On each side of a tracked machine's gear case, a 60 mm axle tube must be joined squarely to the case, and this piece makes the joint; the yearly need is 400. The case offers a flat face about 180 mm across with four M8 threads on an 84 mm circle round the axle's axis, and a 59 mm bore that centres the tube's own spigot. The joint passes up to 320 N m of torque reaction, gets oil and mud, and must keep the tube true, because a shaft bearing sits in its far end some 300 mm away.

Centring is the spigot's task, so this piece only has to clamp and stay square. It is an 84 mm square of S355, finished 8 mm thick, with 12 mm corner radii.

- The 60.3 mm hole slides over the tube for welding.
- Four 9 mm holes sit in the corners. An M8 cap head there leaves 5.5 mm to the tube for the weld.
- The torque puts 320 / (4 × 0.042) = 1.9 kN on each screw. At about 17 kN of preload, friction carries some 2.5 kN, so the joint doesn't slip.

Welding pulls a flange out of flat. It is therefore laser-cut from thicker plate, welded on, and then faced round the spigot; coating comes last, with the faced side, the spigot and the seats of the screw heads masked. Paint there would keep the spigot out of its bore, and would creep under the screws and cost the preload that stops the joint from slipping.

The model, in CadQuery:

```python
"""Case flange."""

import cadquery as cq

PLATE = 8
CLEAR = {3: 3.4, 4: 4.5, 5: 5.5, 6: 6.6, 8: 9, 10: 11, 16: 17.5}
AXLE_PCD = 84
AXLE_TUBE = (60, 5)

result = (
    cq.Workplane("XY")
    .box(84, 84, PLATE, centered=(True, True, False))
    .edges("|Z")
    .fillet(12)
    .faces(">Z")
    .workplane()
    .hole(AXLE_TUBE[0] + 0.3)
    .faces(">Z")
    .workplane()
    .polarArray(AXLE_PCD / 2, 45, 360, 4)
    .hole(CLEAR[8])
)
```
